Each side of a robot's wrist has a gear train that runs in oil, and each needs a cover. One design should fit both sides: two per robot, 3,000 a year.

Datum: the tilt axis where it leaves the cheek's gasket; x forward, heights outward. The cheek is pear-shaped, 86 mm radius round the datum and 46 mm round a point at x −150. M5 threads lie at x 44 (±63 up and down), −62 (±62), −120 (±47) and −176 (±27).

The gears reach 14 mm high: 93 mm across at the datum, 83 mm at x −85, 53 mm at x −150. The middle one's pin ends at 15.5 mm. On one side, screw heads 2.5 mm high stand on a 126 mm circle round the datum.

Customers want two M4 threads for hose clips. The wrist gets knocked against fixtures, so keep the cover tough but light.

The wrist meets fixtures, so a thin pressing would dent into the gears. This is an aluminium A356 casting with a roof about 5 mm thick. It is open at the back, so a simple sand mould makes it, and at 3,000 a year that pattern pays.

The outline follows the cheek and is the same above and below its centre line, so one piece fits both sides. The main roof is 21 mm high. Over the middle gear a pocket is milled 16.5 mm deep, which clears its pin by 1 mm. A 140 mm recess, 4 mm deep, clears the reducer's screw heads by 1.5 mm; on the other side it is not needed.

The eight screws sit on spot faces 12.5 mm up, below the roof. Over the tilt axis the roof stays level at 21 mm, with 16 mm of room under it, as the gears end at 14 mm. A dome 52 mm high would hold nothing there, add about 0.3 kg and stand 31 mm further out toward the fixtures. Round the front the sloping edge swells into a foot, as two screws sit on it. A pad at x −124 has the two M4 threads, 32 mm apart and blind, so they cannot leak.

CAD program (CadQuery, mm):

```python
"""Wrist cover."""

import math
import cadquery as cq

STOCK = 3
PITCH = {3: 0.5, 4: 0.7, 5: 0.8, 6: 1, 8: 1.25, 10: 1.5, 12: 1.75, 16: 2, 20: 2.5}
DRILL_POINT = 140
CLEAR = {3: 3.4, 4: 4.5, 5: 5.5, 6: 6.6, 8: 9, 10: 11, 12: 13.5, 16: 18.5}
GEAR_MODULE = 1.25
WRIST_PINION, WRIST_IDLER, WRIST_WHEEL = 40, 64, 72  # teeth


def centres(a, b):
    return GEAR_MODULE * (a + b) / 2


def polar(radius, angle, about=(0, 0)):
    return about[0] + radius * math.cos(math.radians(angle)), about[1] + radius * math.sin(math.radians(angle))


CHEEK_R = 86
CHEEK_TAIL_R = 46
IDLER_X = -centres(WRIST_IDLER, WRIST_WHEEL)
CROSS_X = IDLER_X - centres(WRIST_PINION, WRIST_IDLER)
WRIST_COVER_HEIGHT, WRIST_SCREW_Z = 21, 12.5
FRONT_FOOT = [(0, 0), (CHEEK_R - 1, 0), (81.5, 14), (70, WRIST_COVER_HEIGHT), (0, WRIST_COVER_HEIGHT)]  # the two front screws sit on it
FRONT_ROOM = [(0, -5), (68, -5), (67, WRIST_COVER_HEIGHT - 5), (0, WRIST_COVER_HEIGHT - 5)]
WRIST_COVER_SCREWS = [(x, s * z) for x, z in (polar(77.5, 55), (-62, 62), (-120, 47), (-176, 27)) for s in (1, -1)]
TAIL_PAD_X, TAIL_PAD, TAIL_PAD_TOP, TAIL_PAD_PITCH = -124, (18, 50), 27, 32
REDUCER_FLANGE_D = 138


def pear(front_r, tail_r, z):
    """The outline of a cheek: a circle on the tilt axis and one at CROSS_X, joined by tangents."""
    angle = math.degrees(math.acos((tail_r - front_r) / -CROSS_X))
    return (
        cq.Workplane("XY", origin=(0, 0, z))
        .moveTo(*polar(front_r, -angle))
        .threePointArc((front_r, 0), polar(front_r, angle))
        .lineTo(*polar(tail_r, angle, (CROSS_X, 0)))
        .threePointArc((CROSS_X - tail_r, 0), polar(tail_r, -angle, (CROSS_X, 0)))
        .close()
        .val()
    )


def tapped_hole(d, depth, drilled):
    """The cutter of a tapped hole that goes down from the origin."""
    drill = round(d - PITCH[d] + 0.01, 1)
    point = drill / 2 / math.tan(math.radians(DRILL_POINT / 2))
    section = [(0, 1), (d / 2, 1), (d / 2, -depth), (drill / 2, -depth), (drill / 2, -drilled), (0, -drilled - point)]
    return cq.Workplane("XZ").polyline(section).close().revolve()


# casting
shell = cq.Solid.makeLoft(
    [
        pear(CHEEK_R - a, CHEEK_TAIL_R - b, z)
        for z, a, b in ((-STOCK, 0, 0), (6, 0.5, 0.5), (16, 9, 5), (WRIST_COVER_HEIGHT, 18, 12))
    ],
    True,
)
front_foot = (
    cq.Workplane("XZ").polyline(FRONT_FOOT).close().revolve()
    .edges(cq.selectors.RadiusNthSelector(1)).fillet(3)
)
pad_foot = cq.Sketch().rect(*TAIL_PAD).vertices().fillet(7)
pad_top = cq.Sketch().rect(TAIL_PAD[0] - 4, TAIL_PAD[1] - 4).vertices().fillet(5)
pad_z = WRIST_COVER_HEIGHT - 1
tail_pad = (
    cq.Workplane("XY", origin=(TAIL_PAD_X, 0, pad_z))
    .placeSketch(pad_foot, pad_top.moved(cq.Location(cq.Vector(0, 0, TAIL_PAD_TOP - pad_z))))
    .loft(ruled=True)
)
room = cq.Solid.makeLoft([pear(62 - a, 31 - a, z) for z, a in ((-5, 0), (WRIST_COVER_HEIGHT - 5, 2))], True)
front_room = cq.Workplane("XZ").polyline(FRONT_ROOM).close().revolve().edges(">Z").fillet(4)

cover = cq.Workplane(obj=shell).union(front_foot).union(tail_pad).cut(room).cut(front_room)

# joint face
cover = cover.cut(
    cq.Workplane("XY", origin=(-55, 0, -STOCK)).box(292, 184, STOCK, centered=(True, True, False))
)

# room for the reducer's screws
cover = cover.cut(cq.Workplane("XY").circle((REDUCER_FLANGE_D + 2) / 2).extrude(4))

# room for the idler
idler_room_d = GEAR_MODULE * (WRIST_IDLER + 2) + 6
cover = cover.cut(
    cq.Workplane("XY", origin=(IDLER_X, 0, 0)).circle(idler_room_d / 2).extrude(WRIST_COVER_HEIGHT - 4.5)
)

# screws and screw faces
cover = (
    cover.faces(">Z").workplane(origin=(0, 0, 0))
    .pushPoints(WRIST_COVER_SCREWS)
    .cboreHole(CLEAR[5], 12, TAIL_PAD_TOP - WRIST_SCREW_Z)
)

# accessory holes
accessory_hole = tapped_hole(4, 5, drilled=6.2)
for s in (1, -1):
    cover = cover.cut(accessory_hole.translate((TAIL_PAD_X, s * TAIL_PAD_PITCH / 2, TAIL_PAD_TOP)))

result = cover
```
